Job: carry a gearmotor under a robot's deck and fix its direction. Datum: deck underside, midway between two M2 clamp screws at x ±14.5; y outward along the motor, z up.

- Motor: axis at z 5; face at y 16.9, with a boss of 3.9 and M1.6 threads at x ±4.5. Can 12 wide, sides of radius 6, flat bottom at z 0, rear end at y −7.1. Stall torque 0.106 N m.
- Deck: 1.6 thick, notch 12.4 wide, holes of 2.5 at x ±19. A clamp above needs locating through them, 1.2 deep.
- Sensor board: top face at z −2.6, arms 7.2 wide with round ends, 36.2 overall. Its nut spigots, 2.8 thick, point up round the screws.
- Two motor wires of 1.2 run along x at y −8, z −1.7 and −3.1, and must not stray.
- Hub turns beyond y 20.6; outside radius 12, beyond 16.4.

40 a year.

Everything hangs on the motor's face, so an end wall 1.6 thick takes it. At stall the two screws push 0.106/0.009 = 12 N each, under 5 MPa on the wall. A slot for the boss, open at the top, lets the motor drop in from above. Two chocks at the rear keep the can from swinging.

The bed is 2.6 thick, which puts the sensor board at its height. A root of 20 x 12.7 bears on the deck on both sides of the notch, and arms reach out to the screws. Pegs of 2.3 rise 2.8 from their ends, through the deck and into the clamp, so a single piece aligns both.

Underneath, two crescents 1 high hold the board's round ends with 0.15 of play, and holes of 3.25 admit the nut spigots. Two closed eyes guide the wires.

So many small features in one piece suit sintered PA12, printed flat with wall and pegs up.

CAD program (CadQuery, mm):

```python
"""Motor cradle, drawn upside down: z runs down from the deck's underside, y outward along the motor."""

import cadquery as cq

BOARD_T = 1.6
BOARD_Z = 16  # underside above the floor
ROUTER_R = 1
PRINTED_PLAY = 0.25
PEG_D = 2.3
WHEEL_D = 42
AXLE_Z = WHEEL_D / 2
LEAD_IN = 0.4
MOTOR_Y = 59.5
MOTOR_W = 12
GEARBOX_L = 9
CAN_L = 15
BUSH_D = 3.9
FACE_HOLES = 9
BRACKET_L, BRACKET_W, BRACKET_Y = 42.5, 12.7, 42.6
BRACKET_HOLES = 29
PEGS_APART = 38
PEG_IN_FOOT = 1.2
CRADLE_T = 2.6
ARM_W = 7.2
BED_W, ROOT_W, CHOCK_L = 13.2, 20, 4  # the root bears on the chassis on both sides of the notch
WALL_Y, WALL_T, WALL_H, FACE_CLEAR = MOTOR_Y - BRACKET_Y, 1.6, 7.5, 2  # end wall, to which the gearbox is screwed
NEST_X, NEST_H, NEST_PLAY = 17.2, 1, 0.15  # crescents that take the ends of the encoder board's arms
NUT_HOLE = 3
LEAD_Y, LEAD_Z = MOTOR_Y - GEARBOX_L - CAN_L - 0.9, (1.7, 3.1)  # the motor's two wires: from the centre line, and under the chassis
GUIDE_X, GUIDE_L, GUIDE_SLOT, GUIDE_WALL = 10, 3, 1.4, 1  # closed eyes that they are threaded through
BRACKET_SCREWS = [(s * BRACKET_HOLES / 2, 0) for s in (-1, 1)]
BRACKET_PEGS = [(s * PEGS_APART / 2, 0) for s in (-1, 1)]
FACE_SCREWS = [(s * FACE_HOLES / 2, 0) for s in (-1, 1)]
GUIDES = [(s * GUIDE_X, 0) for s in (-1, 1)]

lead, depth, axle = LEAD_Y - BRACKET_Y, LEAD_Z[1] + GUIDE_SLOT / 2, BOARD_Z - AXLE_Z

# arms, root and bed
arms = cq.Workplane("XY").rect(BRACKET_L, ARM_W).extrude(CRADLE_T).edges("|Z").fillet(ROUTER_R)
root = cq.Workplane("XY").rect(ROOT_W, BRACKET_W).extrude(CRADLE_T).edges("|Z").fillet(ROUTER_R)
bed = cq.Workplane("XY").box(BED_W, WALL_Y + WALL_T, CRADLE_T, centered=(True, False, False))

# end wall for the N20's face: boss 3.9, two M1.6 at 9
bush_r = (BUSH_D + PRINTED_PLAY) / 2
wall = (
    cq.Workplane("XZ", origin=(0, WALL_Y, 0))
    .moveTo(-BED_W / 2, 0)
    .lineTo(-BED_W / 2, -WALL_H + LEAD_IN)
    .lineTo(-BED_W / 2 + LEAD_IN, -WALL_H)
    .lineTo(-bush_r - LEAD_IN, -WALL_H)
    .lineTo(-bush_r, -WALL_H + LEAD_IN)
    .lineTo(-bush_r, axle)
    .threePointArc((0, axle + bush_r), (bush_r, axle))
    .lineTo(bush_r, -WALL_H + LEAD_IN)
    .lineTo(bush_r + LEAD_IN, -WALL_H)
    .lineTo(BED_W / 2 - LEAD_IN, -WALL_H)
    .lineTo(BED_W / 2, -WALL_H + LEAD_IN)
    .lineTo(BED_W / 2, 0)
    .close()
    .pushPoints([(x, axle) for x, _ in FACE_SCREWS])
    .circle(FACE_CLEAR / 2)
    .extrude(-WALL_T)
)

# chocks
chock_plane = cq.Workplane("XZ", origin=(0, -BRACKET_W / 2, 0))
motor = chock_plane.center(0, axle).circle(MOTOR_W / 2).extrude(-CHOCK_L)
chocks = (
    cq.Workplane("XZ", origin=(0, -BRACKET_W / 2, 0))
    .center(0, -BOARD_T / 2)
    .rect(MOTOR_W, BOARD_T)
    .extrude(-CHOCK_L)
    .cut(motor)
)

pegs = (
    cq.Workplane("XY")
    .pushPoints(BRACKET_PEGS)
    .circle(PEG_D / 2)
    .extrude(-(BOARD_T + PEG_IN_FOOT))
    .faces("<Z")
    .edges()
    .chamfer(LEAD_IN)
)

# nest
encoder = (
    cq.Workplane("XY", origin=(0, 0, CRADLE_T))
    .slot2D(BRACKET_HOLES + ARM_W + 2 * NEST_PLAY, ARM_W + 2 * NEST_PLAY)
    .extrude(NEST_H)
)
nest = (
    cq.Workplane("XY", origin=(0, 0, CRADLE_T))
    .rect(BRACKET_L, ARM_W)
    .extrude(NEST_H)
    .edges("|Z")
    .fillet(ROUTER_R)
    .cut(cq.Workplane("XY", origin=(0, 0, CRADLE_T)).rect(2 * NEST_X, ARM_W).extrude(NEST_H))
    .cut(encoder)
)

# eyes
guide_arms = (
    cq.Workplane("XY", origin=(0, lead, 0))
    .pushPoints(GUIDES)
    .box(GUIDE_L, -lead, CRADLE_T, centered=(True, False, False))
)
eyes = (
    cq.Workplane("XY", origin=(0, lead, 0))
    .pushPoints(GUIDES)
    .box(GUIDE_L, GUIDE_SLOT + 2 * GUIDE_WALL, depth + GUIDE_WALL, centered=(True, True, False))
)
eye_slots = (
    cq.Workplane("XY", origin=(0, lead, LEAD_Z[0] - GUIDE_SLOT / 2))
    .pushPoints(GUIDES)
    .box(GUIDE_L, GUIDE_SLOT, LEAD_Z[1] - LEAD_Z[0] + GUIDE_SLOT, centered=(True, True, False))
)

cradle = (
    arms.union(root)
    .union(bed)
    .union(wall)
    .union(chocks)
    .union(pegs)
    .union(nest)
    .union(guide_arms)
    .union(eyes)
    .cut(eye_slots)
    .copyWorkplane(cq.Workplane("XY", origin=(0, 0, CRADLE_T)))
    .pushPoints(BRACKET_SCREWS)
    .hole(NUT_HOLE + PRINTED_PLAY)
)

result = cradle
```
